- Job: carries the roller of a racking crank, which pushes a circuit breaker's carriage in and out, and ties the crank's two webs together for good.
- Datum: the middle plane between the webs. Their inner faces stand 5 to each side; each web is 5 thick, with a 10.1 hole.
- The roller between them has a 12.1 bore and is 9.6 wide. It must turn freely.
- Beyond one web only 1.3 is free before a cam that turns with the crank.
- The carriage plate, 5 thick, bears on the middle of the roller.
- Load: 450 N while racking; 8.3 kN, standing still, at the peak of a short circuit.
- Indoors, greased, turned by hand a few times a year.
- 6,000 a year.

The short circuit sizes this pin. Taken as a beam between the middles of the webs, 15 apart, 8.3 kN over the 5 mm plate gives 25.9 N m, which is 153 MPa in a 12 mm body. The 10 mm ends carry 4.15 kN each in shear, 53 MPa.

The 12 x 10 body does two jobs. It is the roller's journal, and its shoulders hold the webs 10 apart, which leaves the roller 0.4 of end play.

The 10 mm ends pass through the webs and are spun over to heads 12 across and 1.2 high. A nut or clip wouldn't fit in the 1.3 that is free. Spinning needs a soft steel, so it is C10C, turned from bar with longer tails for the heads and zinc plated. The pin stays unhardened, since the roller turns on it only a few times a year.

The part in build123d (millimetres):

```python
"""Roller pin. z = 0 is the inner face of one web, so the middle plane between the webs is z = 5."""

from math import acos, atan2, cos, degrees, radians, sin
from build123d import *

def polar(radius, angle):
    return Vector(radius * cos(radians(angle)), radius * sin(radians(angle)))


def heading(way):
    return degrees(atan2(way.Y, way.X))


RIVET_HEAD = 1.2
THROW_PIN_D = 12
WEB_T = 5
WEB_GAP = 10


def belt(*wheels):
    """The outline that runs anticlockwise round circles (centre, radius). A negative radius is a hollow, 0 a corner."""
    wheels = [(Vector(centre), radius) for centre, radius in wheels]
    pairs = list(zip(wheels, wheels[1:] + wheels[:1]))
    normals = [heading(b - a) - degrees(acos((ra - rb) / (b - a).length)) for (a, ra), (b, rb) in pairs]
    with BuildSketch() as sketch:
        with BuildLine():
            for k, ((a, ra), (b, rb)) in enumerate(pairs):
                come, go = normals[k - 1], normals[k]
                if ra:
                    turn = (go - come) % 360 if ra > 0 else -((come - go) % 360)
                    ThreePointArc(a + polar(ra, come), a + polar(ra, come + turn / 2), a + polar(ra, go))
                Line(a + polar(ra, go), b + polar(rb, go))
        make_face()
    return sketch.sketch


def outline(*corners, r=0):
    """A polygon of corners (u, v), rounded by r, or (u, v, radius)."""
    points, wheels = [Vector(*tuple(c)[:2]) for c in corners], []
    for k, corner in enumerate(corners):
        radius = corner[2] if isinstance(corner, tuple) and len(corner) > 2 else r
        come, go = heading(points[k] - points[k - 1]), heading(points[(k + 1) % len(points)] - points[k])
        turn = (go - come + 180) % 360 - 180
        radius = radius if turn > 0 else -radius
        wheels.append((points[k] + polar(radius / cos(radians(turn / 2)), come + turn / 2 + 90), radius))
    return belt(*wheels)


def turned(start, *steps, bore=0, edge=0.3):
    """Revolves steps (diameter, length) about z, from z = start, and breaks the two end edges."""
    points, z = [], start
    for d, length in steps:
        points += [(d / 2, z), (d / 2, z + length)]
        z += length
    if edge:
        first, last = points[0][0], points[-1][0]
        points = [(first - edge, start), (first, start + edge), *points[1:-1], (last, z - edge), (last - edge, z)]
    revolve(outline((bore / 2, start), *points, (bore / 2, z)).moved(Plane.XZ.location).faces(), Axis.Z)


def round_piece(start, *steps, bore=0, edge=0.3):
    with BuildPart() as piece:
        turned(start, *steps, bore=bore, edge=edge)
    return piece.part


def riveted_stud(shank, grip, *steps):
    """A stud that stands on z = 0, its tail spun over behind a plate as thick as grip."""
    return round_piece(-grip - RIVET_HEAD, (shank + 2, RIVET_HEAD), (shank, grip), *steps)


result = riveted_stud(THROW_PIN_D - 2, WEB_T, (THROW_PIN_D, WEB_GAP), (THROW_PIN_D - 2, WEB_T), (THROW_PIN_D, RIVET_HEAD))
```
